This part joins a CO2 regulator to its cylinder valve, leads the gas in and carries the whole 1.7 kg unit. Datum: the face of the regulator's inlet boss, outward positive.

- **Boss:** M16 x 1 port, full thread to 13 mm deep. On its floor, 17 mm deep, lies a bonded seal 14 x 8.7 x 1 that must be clamped metal to metal.
- **Cylinder end:** DIN 477 No. 6 nipple, nose 11.9 diameter and 5 long, with an 18 x 11.8 x 2 washer pushed onto it.
- **Union nut:** slides on from the boss end. It has a 16.5 hole in a 4 mm floor and a 20 bore, and pulls on the part behind the washer.
- **Filter:** bought, 8 diameter by 6 long, to be held in the gas way.
- **Beside it:** a gauge reaches 21 mm out from the datum. Leave room for a hand and spanner.

Pressure is 200 bar. We need 20,000 a year.

The seal has to be clamped at the bottom of the port, so the tip must land before any shoulder does. The stud reaches 16 mm in, and the shank's shoulder stands 0.5 mm off the boss.

The part is turned from C360 brass bar, since every feature is round. The shank is 16 mm, which passes the nut and gives a collet something to grip for screwing in. A 19 mm collar, 6 mm long, takes the nut's pull and backs the washer. It starts 51 mm out, which leaves 26 mm between the gauge's edge and the back of the nut.

The gas way is 6 mm, opened to 8 mm at the nose for the filter, which sits 1 mm below the end. The wall is thinnest there, at 1.95 mm. That is thick for an 8 mm bore, so the hoop stress peaks at the bore: 20 × (11.9² + 8²) / (11.9² − 8²) = 53 MPa at 200 bar, which brass carries easily. The thread starts behind a plain 4 mm tip and ends in a relief.

The part in CadQuery (millimetres):

```python
"""Inlet stem."""

import cadquery as cq

FINE = 1  # pitch of the small metric threads
STEM_M = 16
EDGE, LEAD = 0.3, 0.7  # edge break; chamfer at the start of a thread
NECK_W = 1.5
NECK_CUT = 1.4 * FINE
STEM_D, STEM_L = 16, 51
STEM_STUD, STEM_TIP, STEM_GAP, STEM_BORE = 16, 4, 0.5, 6  # the shoulder stands off, so that the tip clamps its bonded seal
COLLAR_D, COLLAR_T, NOSE_D, NOSE_L = 19, 6, 11.9, 5  # DIN 477 No. 6 nipple
FILTER_D = 8
FILTER_L = 6
STEM_END = STEM_L + COLLAR_T + NOSE_L
FILTER_Z = STEM_END - FILTER_L - 1

plain, start = STEM_M - NECK_CUT, STEM_TIP - STEM_STUD
profile = [
    (0, -STEM_STUD),
    (plain / 2, -STEM_STUD),
    (plain / 2, start),
    (STEM_M / 2, start + LEAD),
    (STEM_M / 2, STEM_GAP - NECK_W),
    (plain / 2, STEM_GAP - NECK_W),
    (plain / 2, STEM_GAP),
    (STEM_D / 2, STEM_GAP),  # a collet on this shank screws it in
    (STEM_D / 2, STEM_L),
    (COLLAR_D / 2, STEM_L),
    (COLLAR_D / 2, STEM_L + COLLAR_T),
    (NOSE_D / 2, STEM_L + COLLAR_T),
    (NOSE_D / 2, STEM_END),
    (0, STEM_END),
]
stem = (
    cq.Workplane("XZ")
    .polyline(profile)
    .close()
    .revolve(360, (0, 0), (0, 1))
    .faces(">Z")
    .edges()
    .chamfer(EDGE)
    .faces(">Z")
    .workplane(origin=(0, 0, STEM_END))
    .hole(STEM_BORE)
    .faces(">Z")
    .workplane(origin=(0, 0, STEM_END))
    .hole(FILTER_D, STEM_END - FILTER_Z)
)

result = stem
```
